- The hollow, turning core of a water monitor's pan joint: it carries water up and the nozzle's pipework on top.
- Heights are from its lower end.
- Fixed seal bore, 42 mm, up to 13.5.
- Two bearings 45 × 58 × 7, at 24–31 and 61–68. Between them a 14 mm worm wheel at 39–53 and a 5 mm stop cam at 53–58, both with 45 mm bores and 6 mm keyways; loose rings fill the gaps.
- An M44 × 1 ring nut at 16–24 clamps this stack.
- A rubber lip ring grips a 49.5 mm surface at 75–80.
- A 41 × 1.5 stainless pipe elbow is welded on at 97.
- Pressure 12 bar; pan torque 45 Nm peak; jet push 320 N sideways, 124 mm up.
- Outdoors, dirty water. 40 a year.

Seals, thread and bearings must run true to each other, so their surfaces are turned in one chucking from 304, which also welds to the elbow.

Diameters step up from the lower end, so every part threads on from there. The 41.7 mm nose holds two O-ring grooves and stays clear of the seal bore; only the rings touch it. The M44 × 1 thread follows, then a 45 mm seat up to a 49.5 mm shoulder at 68. The nut clamps the whole stack against this shoulder, and the lip ring sits above it.

One keyway, 24 mm long with round ends, takes an 18 mm square-ended key for both wheel and cam. At 45 Nm the key carries 45/0.0225 = 2 kN. The 32 mm waterway leaves 3 mm of wall under both the keyway and the O-ring grooves. Near the top the bore widens to 38 mm and the outside tapers to 41 mm, to match the elbow for a butt weld.

The model, in CadQuery:

```python
"""Pan spindle."""

import cadquery as cq

PIPE_D = 41
PIPE_BORE = 38
WATERWAY = 32
SEAL_BORE = 42
GROOVE_D = SEAL_BORE - 4
GROOVE_W = 3.3
SWIVEL_BEARING, RING_SHOULDER, SPACER, GEAR_WIDTH = (45, 58, 7), 49.5, 8, 14  # 61809
NOSE_D = SEAL_BORE - 0.3
SEAT_FROM = 24
NUT_THREAD = 44
SEAL_GROOVES = (2, 7.3)
SEAL_END = 13.5
SPINDLE_LENGTH = 97
SEAT_TO = SEAT_FROM + 2 * SWIVEL_BEARING[2] + 2 * SPACER + GEAR_WIDTH
PAN_WHEEL_AT = SEAT_FROM + SWIVEL_BEARING[2] + SPACER
PAN_KEY = (6, 6, 18)
SWIVEL_KEY_SUNK = 3.5
STOP_CAM_T = 5
PAN_KEY_AT, PAN_KEY_SEAT = PAN_WHEEL_AT + GEAR_WIDTH + STOP_CAM_T - PAN_KEY[2] / 2, (*PAN_KEY[:2], PAN_KEY[2] + PAN_KEY[0])


def section(*corners):
    """The half section of a round piece about Z: corners (diameter, z)."""
    return cq.Workplane("XZ").polyline([(d / 2, z) for d, z in corners]).close()


def groove(d, z, root=GROOVE_D, width=GROOVE_W):
    """Corners of an O-ring groove on a diameter, toward +Z."""
    return [(d, z), (root, z), (root, z + width), (d, z + width)]


def key_seat(key, shaft_d, sunk, at):
    """A round-ended keyway on the shaft's +X side."""
    return (
        cq.Workplane("YZ", origin=(shaft_d / 2 - sunk, 0, at))
        .slot2D(key[2], key[0], 90)
        .extrude(sunk + 1)
    )


seat_to = SEAT_TO
key = PAN_KEY_SEAT
key_at = PAN_KEY_AT
length = SPINDLE_LENGTH

d, relief = SWIVEL_BEARING[0], NUT_THREAD - 1.6
shaft = section(
    (WATERWAY, 0),
    (NOSE_D - 2 * 0.6, 0),
    (NOSE_D, 0.6),
    *groove(NOSE_D, SEAL_GROOVES[0]),
    *groove(NOSE_D, SEAL_GROOVES[1]),
    (NOSE_D, SEAL_END + 1),
    (NUT_THREAD, SEAL_END + 2),
    (NUT_THREAD, SEAT_FROM - 2),
    (relief, SEAT_FROM - 2),
    (relief, SEAT_FROM + 0.5),
    (d - 2 * 0.5, SEAT_FROM + 0.5),
    (d, SEAT_FROM + 0.5 + 0.5),
    (d, seat_to),
    (RING_SHOULDER, seat_to),
    (RING_SHOULDER, length - 12),
    (PIPE_D, length - 7),
    (PIPE_D, length),
    (PIPE_BORE, length),
    (WATERWAY, length - 18),
).revolve(360, (0, 0, 0), (0, 1, 0))

result = shaft.cut(key_seat(key, d, SWIVEL_KEY_SUNK, key_at))
```
